Users fill this chiller from above, and the liquid has to get from the cover to the tank beneath without wetting the inside of the case. The part is fitted after the cover, from above, with no view of the tank. All heights in mm from the cover's top face, on the neck's axis.

- Cover: hole 46.5 diameter in 1.52 mm sheet; flat for 26 around the axis
- Foam ring on the cover, 50 x 46 diameter and 1.5 thick, to be squeezed to 1
- Fill cap: plug with a 41.4 bead, 3 to 4.5 below the cover's face; its skirt, 51 diameter, lands 3 above the cover
- Cap pulled off with 35 N and pushed on with 40 N
- Foam pad on the tank's lid: hole 27 diameter, from -110.3 to -120.3; it should grip the neck
- Lid: hole 32 diameter, down to -123
- Highest liquid level, at the overflow: -146
- Water and glycol; wiped with ethanol
- 2,000 a year

To bridge the gap to the tank, the neck is a funnel 138 mm long, from a 41 mm bore at the top to 18 mm at the tip. It ends 11 mm above the highest liquid, so on a level bench it does not dip in.

It goes in blind. The tip is 22 mm across and enters the pad's 27 mm hole even when it is 2.5 mm off centre. Above the tip the spout widens to 28 mm, which the foam then grips.

A bead of 47.4 mm snaps under the cover. To pass the 46.5 mm hole it gives by 0.9 / 47.4 = 1.9%, which polypropylene bears easily. The bead's flat shoulder then holds against the pull on the cap. The collar, 51 mm across, presses the foam ring to 1 mm, and that keeps drips out of the case.

Walls are 2 to 2.6 mm. The inside narrows all the way down, so one core draws out upwards. Only the snap bead needs slides in the mould.

The part in build123d (millimetres):

```python
"""Filler neck. A funnel that snaps into the cover on a foam ring; its pointed spout finds the hole in the lid pad."""

from build123d import *

THICK = 1.52
HEIGHT = 375
COLLAR_D = 51
COLLAR_H = 3
NECK_D = 46
NECK_BORE = 41
SPOUT_D = 28
COLLAR_GAP = 1
SPOUT_Z = 240
SPOUT_LEAD_IN = (3, 18)


def turned(outline):
    """A round piece from its half section, (radius, z)."""
    with BuildPart() as piece:
        with BuildSketch(Plane.XZ):
            with BuildLine():
                Polyline(outline, close=True)
            make_face()
        revolve(axis=Axis.Z)
    return piece.part


NECK_H = HEIGHT - SPOUT_Z
SPOUT = [(SPOUT_D / 2 + 1.5, -51), (SPOUT_D / 2, SPOUT_LEAD_IN[1] - NECK_H), (SPOUT_D / 2 - SPOUT_LEAD_IN[0], -NECK_H)]
NECK_INSIDE = [(NECK_BORE / 2 + 0.8, COLLAR_H), (NECK_BORE / 2, COLLAR_H - 1.5), (NECK_BORE / 2 - 0.2, -20), (SPOUT_D / 2 - 0.5, -50), *[(r - 2, z) for r, z in SPOUT[1:]]]

r = NECK_D / 2
snap = [(r, COLLAR_GAP), (r, -THICK - 0.1), (r + 0.7, -THICK - 0.1), (r + 0.7, -THICK - 0.7), (r - 0.1, -6)]
outside = [(COLLAR_D / 2 - 0.4, COLLAR_H), (COLLAR_D / 2, COLLAR_H - 0.4), (COLLAR_D / 2, COLLAR_GAP), *snap, (r - 0.3, -21), *SPOUT]

result = turned(outside + NECK_INSIDE[::-1])
```
